- When a robot is lifted, or its sprung front castor runs over a gap, the castor's arm drops. This part ends that drop softly.
- It sits on the floor plate, around an upright steel post of 8 mm diameter, and must stay there without fasteners.
- The arm's end is a flat steel tab, 32 mm wide. Its underside rides 15 mm above the plate and may come down 8 mm. It arrives tilted by 3°.
- The tab has a slot of 12 x 9.6 mm around the post.
- Load: about 5 N from spring and arm, plus the knock of a 0.7 kg arm.
- Dust, and traces of oil.
- Needed: 2,000 a year.

Fifteen millimetres less 8 of travel leaves a height of 7 mm. A plain ring fills it, and rubber takes both the knock and the 3° tilt without any shaped face. NBR stands the oil.

The ring must be wider than the tab's slot, or the tab would slip over it. At 18 mm across it reaches 3 mm past the slot's ends and 4.2 mm past its sides.

The bore is 7.8 mm on the 8 mm post, and that grip alone holds it. I have it compression-moulded, with the outside widening to 18.6 mm at the foot so that it leaves the mould easily.

The part in OpenSCAD (millimetres):

```openscad
// Droop buffer.

$fn = 96;

SKIRT_Z = 10;
CHASSIS_T = 4;
DECK = SKIRT_Z + CHASSIS_T; // top of the chassis
TAB_Z = 29;
BUMP = 8;
DROOP_BUFFER = [18, TAB_Z - BUMP - DECK];
BUFFER_BORE = 7.8;
eps = 0.01;

module rubber_buffer(d, length) {
    difference() {
        cylinder(r1 = d / 2 + 0.3, r2 = d / 2, h = length);
        translate([0, 0, -eps])
            cylinder(d = BUFFER_BORE, h = length + 2 * eps);
    }
}

rubber_buffer(DROOP_BUFFER[0], DROOP_BUFFER[1]);
```
